A knob on top of a fork leg raises and lowers a long needle that meters the damper's oil. This stem joins the two through the leg's aluminium cap. Depths are from the cap's top face, at mid setting.

- Cap, from above: a 6.5 mm bore to be sealed; an M8 × 0.5 thread from 14.5 to 27 mm; then a 9 mm bore. The stem goes in from below.
- The hollow rod's end stands 37.5 mm down; the stem must not reach it.
- Needle: 4 mm, M4 thread, top end 28.5 mm down, fixed for good.
- Knob: 6.5 mm bore, 5.5 mm deep, starting 0.7 mm above the cap. Its M3 set screw is 3.2 mm above the cap and must not slip.
- Travel: 0.5 mm each way. The needle's seat ends it below; the stem must end it above.
- Finger torque only; oil below, weather above.
- 4,000 a year.

I turn it from brass, which cuts a clean fine thread and runs in aluminium without seizing. With a 0.5 mm pitch, the 1 mm of travel takes two turns of the knob.

The diameters grow downward, so it enters from below: 6.45 mm through the seal bore, M8 in the middle, and an 8.8 mm collar at the foot. The collar's upper face starts 0.5 mm under the end of the cap's thread and meets it when the needle is fully open. That is the upper stop. The stem can't be screwed out through the top in any case, as its M8 thread doesn't pass the 6.5 mm bore.

The foot ends 35.5 mm down, so at its lowest it is still 1.5 mm from the rod. An M4 hole, 8.5 mm deep, takes 7 mm of the needle.

A groove 2 mm wide holds a 4 × 1.5 O-ring in the smooth bore. At the top a milled flat gives the set screw a face to press on.

The part in FreeCAD (millimetres):

```python
"""Rebound stem, at mid setting. z points up, and z = 0 lies 3.5 mm below the cap's top face."""

import FreeCAD as App
import Part
from FreeCAD import Vector

PITCH = {3: 0.5, 4: 0.7, 5: 0.8, 6: 1, 10: 1}
CAP_TOP = 3.5
STEM_D = 6.5
NEEDLE_D = 4
STEM_FOOT = 32
NEEDLE_THREAD_D = 8
REBOUND_GAP = 0.7
KNOB_BORE_H = 5.5
SET_SCREW_Z = 2.5


def revolved(profile):
    points = [Vector(r, 0, z) for r, z in profile]
    face = Part.Face(Part.makePolygon(points + points[:1]))
    return face.revolve(Vector(0, 0, 0), Vector(0, 0, 1), 360)


def ring(d0, d1, z0, z1):
    outer = Part.makeCylinder(d1 / 2, z1 - z0, Vector(0, 0, z0))
    return outer.cut(Part.makeCylinder(d0 / 2, z1 - z0, Vector(0, 0, z0)))


def o_groove(bore, z, cord=1.5, width=2):
    """Groove for an O-ring that seals in this bore: 20% squeeze."""
    return bore - 1.6 * cord, bore, z - width / 2, z + width / 2


def drilled(d, depth):
    """A drilled hole from the origin down, with its point."""
    return revolved([(0, 0), (d / 2, 0), (d / 2, -depth), (0, -depth - 0.3 * d)])


def tapped(d, depth):
    thread = Part.makeCylinder(d / 2, depth, Vector(0, 0, -depth))
    return drilled(d - PITCH[d], depth + 2 * PITCH[d]).fuse(thread).removeSplitter()


COLLAR_Z = 8 - STEM_FOOT
COLLAR_R = 8.8 / 2
THREAD_R = NEEDLE_THREAD_D / 2
STEM_R = (STEM_D - 0.05) / 2
STEM_TOP = CAP_TOP + REBOUND_GAP + KNOB_BORE_H - 0.5
CHAMFER = 0.3
STEM = [
    (0, -STEM_FOOT),
    (COLLAR_R, -STEM_FOOT),
    (COLLAR_R, COLLAR_Z),
    (THREAD_R, COLLAR_Z),
    (THREAD_R, -13 - (THREAD_R - STEM_R)),  # a narrow ledge is all chamfer
    (STEM_R, -13),
    (STEM_R, STEM_TOP - CHAMFER),
    (STEM_R - CHAMFER, STEM_TOP),
    (0, STEM_TOP),
]
STEM_GROOVE, STEM_RELIEF, NEEDLE_TAP = o_groove(STEM_D, -2), (7.2, NEEDLE_THREAD_D, COLLAR_Z, COLLAR_Z + 2), 8.5
FLAT_Y, FLAT_Z = STEM_D / 2 - 0.5, CAP_TOP + REBOUND_GAP + SET_SCREW_Z - 2

stem = revolved(STEM)
stem = stem.cut(ring(*STEM_GROOVE)).cut(ring(*STEM_RELIEF))

flat = Part.makeBox(10, 2, STEM_TOP - FLAT_Z, Vector(-5, FLAT_Y, FLAT_Z))
stem = stem.cut(flat)

needle_hole = tapped(NEEDLE_D, NEEDLE_TAP).rotated(Vector(0, 0, 0), Vector(1, 0, 0), 180)
needle_hole = needle_hole.translated(Vector(0, 0, -STEM_FOOT))
result = stem.cut(needle_hole).removeSplitter()
Part.show(result)
```
